We need the rear end of a 40 mm square servo motor; it also carries the encoder. Datum: the stator's rear face, z = 0, positive toward the encoder; angles from +x.

- Stator: 35 mm centring bore, a 1.95 mm peg at (17, 11.5) standing out 2.5 mm. Winding resin starts at z = -2.
- Two M3 ties arrive at (15.75, 15.75) and (-15.75, -15.75).
- Bearing 626 (19 mm outside) at z = 0 to 6. It must not shift either way. A wave washer at the front bearing pushes the rotor toward the encoder with 30 N.
- Encoder frame on the plane z = 8.5: M2 screws on a 29 mm circle at 75°, 180° and 320°; 2 mm dowels at 160° and 340°.
- Cover: 36.4 mm across inside at its mouth, gasket face at z = 6, M2.5 screws at (11.5, 15.5) and (-11.5, -15.5).
- Earth lug, 8 mm wide and 3.3 mm high at its barrel, under an M4 screw 13.75 mm off the axis at 292°. Its wire comes from the stator near 206° with the lug already crimped on.
- About 120 °C, splashes; 6,000 a year.

One casting carries bearing, encoder, cover and earth, so their positions depend on a single part. A380 is die cast with its pads, pockets and slot. Joint face, spigot, bearing seat and the plane at z = 8.5 are then turned.

The bearing sits between a 1.5 mm lip and a circlip. The clip has 0.1 mm of play in its groove, which the wave washer takes up by holding the bearing against the clip. That fixes the rotor's rear end, so the rotor's heat growth goes to the front, away from the encoder.

The flange is 6 mm thick, which gives the M3 ties a thread twice their diameter. Above it only a hub, pads, spokes and a rim rise to 8.5 mm. The rim guides the cover. The sides of all these rise 2.5 mm and would drag in the die if they were straight, so they have 2° of draft, which takes 0.09 mm off each side at the top.

The earth wire passes a curved slot about 11 mm long and 4.4 mm wide, which its draft narrows to 3.8 mm at the top; the lug's barrel still passes. The lug goes through edgewise, so the bracket can come off without cutting the wire. Paint covers the outside; the turned faces are masked and stay bare, because the earth path runs through them.

The part in build123d (millimetres):

```python
"""Rear bracket."""

from math import cos, radians, sin, tan
from build123d import *

EDGE = 0.3  # chamfer of small seats and plain edges
SLIP = 0.02  # a spigot is this much under its seat
MOULD_DRAFT, MOULD_R = 0.5, 0.5
DIE_DRAFT, CORE_DRAFT = 2.0, 6.0  # of die castings: outside, and in cored pockets
PITCH = {2: 0.4, 2.5: 0.45, 3: 0.5, 4: 0.7, 5: 0.8}
REAR_BEARING = (6, 19, 6)  # 626
REAR_CLIP = (20, 1.0, 16)  # DIN 472 19
CLIP_PLAY = 0.1
FRAME = 40
FRAME_R = 1.5
FLUTE_R = 9
REAR_T = 6
BODY_GROW = 0.2  # at the parting; the draft takes it off again
JACKET_BORE = 35
BRACKET_SPIGOT_L, BRACKET_SPIGOT_BORE = 1.5, 32
PEG = (17, 11.5)
PEG_D = 2
PEG_HOLE_L = 3
TIE_SCREW = 3
TIE_AT = 15.75
REAR_LIP_D, REAR_LIP_T, REAR_HUB_D, PLATEAU_Z = 15, 1.5, 23, 8.5
RIM_INSET, RIM_T, SPOKE_W, RIM_END, PLATEAU_PADS = 2.0, 1.5, 4.8, 12, [(58, 88), (148, 192), (270, 352)]
KIDNEY_CIRCLE, KIDNEY_W, KIDNEY_ARCS, KIDNEY_DEPTH = 27.5, 3.6, [(5, 45), (100, 135)], 3
EARTH_SCREW = 4
EARTH_ANGLE = 292
EARTH_SLOT_W = 4.4
EARTH_SLOT_ARC = (204, 232)
POST_CIRCLE = 29
POST_ANGLES = (75, 180, 320)
BOARD_DOWEL_D = 2
BOARD_DOWEL_ANGLE = 160
BOARD_DOWEL_HOLE_L = 4.5
BOARD_SCREW = 2
BOARD_THREAD_L = 5
BOARD_DRILL_L = 6.2
COVER_SCREW = 2.5
COVER_SCREW_AT = (11.5, 15.5)


def polar(radius, angle):
    return radius * cos(radians(angle)), radius * sin(radians(angle))


def ring_of(circle, count, start=0):
    return [polar(circle / 2, start + 360 * k / count) for k in range(count)]


def lean(length, draft=MOULD_DRAFT):
    return length * tan(radians(draft))


TIES = [(TIE_AT, TIE_AT), (-TIE_AT, -TIE_AT)]
COVER_HOLES = [COVER_SCREW_AT, (-COVER_SCREW_AT[0], -COVER_SCREW_AT[1])]
POST_HOLES = [polar(POST_CIRCLE / 2, angle) for angle in POST_ANGLES]
BOARD_DOWELS = ring_of(POST_CIRCLE, 2, BOARD_DOWEL_ANGLE)
EARTH = polar(KIDNEY_CIRCLE / 2, EARTH_ANGLE)
UP = (Align.CENTER, Align.CENTER, Align.MIN)


def half_section(*corners):
    """The sketch of a turned shape, from its corners (diameter, z) or (diameter, z, chamfer); a negative chamfer is a radius."""
    with BuildSketch(Plane.XZ) as section:
        with BuildLine():
            Polyline([(d / 2, z) for d, z, *_ in corners], close=True)
        make_face()
        for d, z, size in (corner for corner in corners if len(corner) == 3):
            vertex = section.vertices().sort_by_distance((d / 2, z, 0))[0]
            chamfer(vertex, size) if size > 0 else fillet(vertex, -size)
    return section.sketch


def frame_outline(grow=0.0, z=0.0):
    """The motor's section: a square with a key flute at two corners, larger all round by grow."""
    with BuildSketch(Plane.XY.offset(z)) as outline:
        RectangleRounded(FRAME + 2 * grow, FRAME + 2 * grow, max(FRAME_R + grow, 0.5))
        with Locations((-FRAME / 2, FRAME / 2), (FRAME / 2, -FRAME / 2)):
            Circle(FLUTE_R - grow, mode=Mode.SUBTRACT)
    return outline.sketch


def drilled(d, depth, point_d=None):
    """The sketch of a blind hole that goes down from z = 0 and ends in a drill's point."""
    return half_section((0, 0), (d, 0), (d, -depth), (0, -depth - 0.3 * (point_d or d)))


def blind_hole(d, depth, thread=None, thread_depth=0):
    """A drilled hole from z = 0 downward, with its thread at the major diameter."""
    with BuildPart() as hole:
        revolve(drilled(d, depth), Axis.Z)
        if thread:
            Cylinder(thread / 2, thread_depth, align=(Align.CENTER, Align.CENTER, Align.MAX))
    return hole.part


def tapped_hole(thread, thread_depth, depth):
    return blind_hole(thread - PITCH[thread], depth, thread, thread_depth)


def rear_plateau(height):
    """Hub, pads for the encoder's posts and dowels and the earth lug, spokes to the cover's screws, and the rim that guides the cover.

    Each has the die's draft from its foot at z = 0, and is drawn too tall and too wide until the rim's outside trims them all.
    """
    tall, side, flute = 2 * height, FRAME - 2 * RIM_INSET, FLUTE_R + RIM_INSET
    slope, flutes = lean(tall, DIE_DRAFT), [(-FRAME / 2, FRAME / 2), (FRAME / 2, -FRAME / 2)]
    with BuildPart() as plateau:
        Cone(REAR_HUB_D / 2, REAR_HUB_D / 2 - slope, tall, align=UP)
        with BuildSketch():
            for start, end in PLATEAU_PADS:
                Polygon((0, 0), polar(FRAME, start), polar(FRAME, end), align=None)
        extrude(amount=tall, taper=DIE_DRAFT)
        with BuildSketch():
            for x, y in COVER_HOLES:
                SlotCenterPoint((0.75 * x, 0.75 * y), (x, y), SPOKE_W)
        extrude(amount=tall, taper=DIE_DRAFT)
        # The rim's four sides, and its way round the flutes
        with BuildSketch():
            with Locations((0, side / 2), (0, -side / 2)):
                Rectangle(2 * COVER_SCREW_AT[0], 2 * RIM_T)
            with Locations((side / 2, 0), (-side / 2, 0)):
                Rectangle(2 * RIM_T, 2 * RIM_END)
        extrude(amount=tall, taper=DIE_DRAFT)
        with Locations(flutes):
            Cone(flute + RIM_T, flute + RIM_T - slope, tall, align=UP)
        # The rim's outside
        with BuildSketch():
            Rectangle(side, side)
        extrude(amount=height, taper=DIE_DRAFT, mode=Mode.INTERSECT)
        with Locations(flutes):
            Cone(flute, flute + slope, tall, align=UP, mode=Mode.SUBTRACT)
    return plateau.part


def kidneys(width, *arcs):
    """Slots on the circle between the rear bracket's hub and spigot, each from one angle to another."""
    with BuildSketch() as slots:
        for start, end in arcs:
            with BuildLine(mode=Mode.PRIVATE) as path:
                CenterArc((0, 0), KIDNEY_CIRCLE / 2, start, end - start)
            SlotArc(path.wire(), width)
    return slots.sketch


def earth_slot(stock=0.0):
    """The earth core passes here with its lug crimped on, so the bracket goes on and comes off over it."""
    with BuildPart() as slot:
        extrude(kidneys(EARTH_SLOT_W, EARTH_SLOT_ARC), PLATEAU_Z + stock, dir=(0, 0, 1), taper=DIE_DRAFT)
    return slot.part


def rear_blank(stock=0.0):
    """The rear bracket without its bores, with any stock on the plateau."""
    spigot = JACKET_BORE - SLIP
    with BuildPart() as blank:
        loft([frame_outline(BODY_GROW / 2), frame_outline(BODY_GROW / 2 - lean(REAR_T, DIE_DRAFT), REAR_T)], ruled=True)
        # Plateau, spigot, hub, cored pockets and slot
        add(Pos(0, 0, REAR_T) * rear_plateau(PLATEAU_Z - REAR_T + stock))
        fillet(blank.edges(Select.LAST).group_by(Axis.Z)[0], MOULD_R)
        revolve(half_section((BRACKET_SPIGOT_BORE, 0), (spigot, 0), (spigot, -BRACKET_SPIGOT_L, EDGE), (BRACKET_SPIGOT_BORE + EDGE, -BRACKET_SPIGOT_L)), Axis.Z)
        revolve(half_section((0, 0), (REAR_HUB_D, 0), (REAR_HUB_D - EDGE, -REAR_LIP_T), (0, -REAR_LIP_T)), Axis.Z)
        extrude(kidneys(KIDNEY_W, *KIDNEY_ARCS), KIDNEY_DEPTH, dir=(0, 0, 1), taper=CORE_DRAFT, mode=Mode.SUBTRACT)
        fillet(blank.edges(Select.LAST).group_by(Axis.Z)[-1], MOULD_R)
        add(earth_slot(stock), mode=Mode.SUBTRACT)
    return blank.part


seat, (groove_d, clip_t, _) = REAR_BEARING[1], REAR_CLIP
groove_end = REAR_BEARING[2] + clip_t + CLIP_PLAY
with BuildPart() as bracket:
    add(rear_blank())
    # Lip, bearing seat, circlip groove and holes
    revolve(half_section((0, -REAR_LIP_T), (REAR_LIP_D, -REAR_LIP_T), (REAR_LIP_D, 0), (seat, 0), (seat, REAR_BEARING[2]), (groove_d, REAR_BEARING[2]),
                         (groove_d, groove_end), (seat, groove_end), (seat, PLATEAU_Z - EDGE), (seat + 2 * EDGE, PLATEAU_Z), (0, PLATEAU_Z)), Axis.Z, mode=Mode.SUBTRACT)
    for holes, d in ((TIES, TIE_SCREW), (COVER_HOLES, COVER_SCREW), ([EARTH], EARTH_SCREW)):
        with Locations(holes):
            Hole(d / 2)
    with Locations([(x, y, PLATEAU_Z) for x, y in POST_HOLES]):
        add(tapped_hole(BOARD_SCREW, BOARD_THREAD_L, BOARD_DRILL_L), mode=Mode.SUBTRACT)
    with Locations([(x, y, PLATEAU_Z) for x, y in BOARD_DOWELS]):
        add(blind_hole(BOARD_DOWEL_D, BOARD_DOWEL_HOLE_L), mode=Mode.SUBTRACT)
    with Locations(Location((*PEG, 0), (180, 0, 0))):
        add(blind_hole(PEG_D, PEG_HOLE_L), mode=Mode.SUBTRACT)

result = bracket.part
```
